Needed: the upper bearing of a prosthetic thumb's swing shaft, 300 a year. The thumb overhangs it, and a worm pushes sideways just below it.

Heights count from the top of the shaft's collar.

- Shaft: hardened and ground, 4.98 mm, with a 6.5 mm collar whose face is at 0.
- Housing: aluminium, 11.02 mm bore from 0 to 5.0, then an inward lip with a 9.5 mm hole.
- Radial load up to 850 N when the thumb is caught; light loads otherwise.
- When the thumb is pulled, the collar pushes up against this bearing.
- Motion: 68° to and fro, at most 117° a second.
- The housing's wall is thin, so it should not be strained by the fit.

With slow swings and rare heavy loads, a plain bearing suits better than a rolling one: 850 N is more than a ball bearing of 5 × 11 mm stands. On a bronze bore of 5.01 mm, with 4.65 mm of it in contact, it gives 850 / (5.01 × 4.65) = 36 MPa, which phosphor bronze bears at this speed.

The bush is turned and reamed in one chucking, so outside and bore are concentric. Its outside is 11.00 mm, which leaves 0.02 mm for retaining compound; bonding spares the thin housing the strain of a press fit.

It is 4.95 mm long and seats against the lip. That leaves 0.05 mm above the shaft's collar, so its lower face is also the thrust face that keeps the shaft down. A 0.3 mm lead-in at the bore's lower end lets the shaft enter from below, and one on the upper outside edge helps the bush into its seat.

The part in OpenSCAD (millimetres):

```openscad
// Swing bush. Takes the thumb's overhung load and the worm's push. Its face keeps the shaft down by the collar.
//
// Z counts from the middle of the worm's mesh: the top of the shaft's collar, the brief's 0, lies at z = 1.9.

$fn = 96;

RUN = 0.03;  // play of a running fit, on the diameter
TIGHT = 0.02;  // of the shaft, under its nominal 5 mm
LEAD_IN = 0.3;
END_PLAY = 0.05;
SWING_BEARING = [5, 11, 5];
SWING_ROOF = 1.9;
BEARING_TOP = SWING_ROOF + SWING_BEARING[2];

SHAFT_HEAD = SWING_BEARING[0] - TIGHT;
SWING_BUSH_BORE = SHAFT_HEAD + RUN;
SWING_BUSH_FACE = SWING_ROOF + END_PLAY;
SWING_BUSH_OUTSIDE = [
    [SWING_BEARING[1] - 2 * LEAD_IN, BEARING_TOP],
    [SWING_BEARING[1], BEARING_TOP - LEAD_IN],
    [SWING_BEARING[1], SWING_BUSH_FACE]
];

// Revolves [diameter, z] corners about Z.
module turned(profile) {
    rotate_extrude()
        polygon([for (p = profile) [p[0] / 2, p[1]]]);
}

turned(concat(
    [[SWING_BUSH_BORE, BEARING_TOP]],
    SWING_BUSH_OUTSIDE,
    [
        [SWING_BUSH_BORE + 2 * LEAD_IN, SWING_BUSH_FACE],
        [SWING_BUSH_BORE, SWING_BUSH_FACE + LEAD_IN]
    ]
));
```
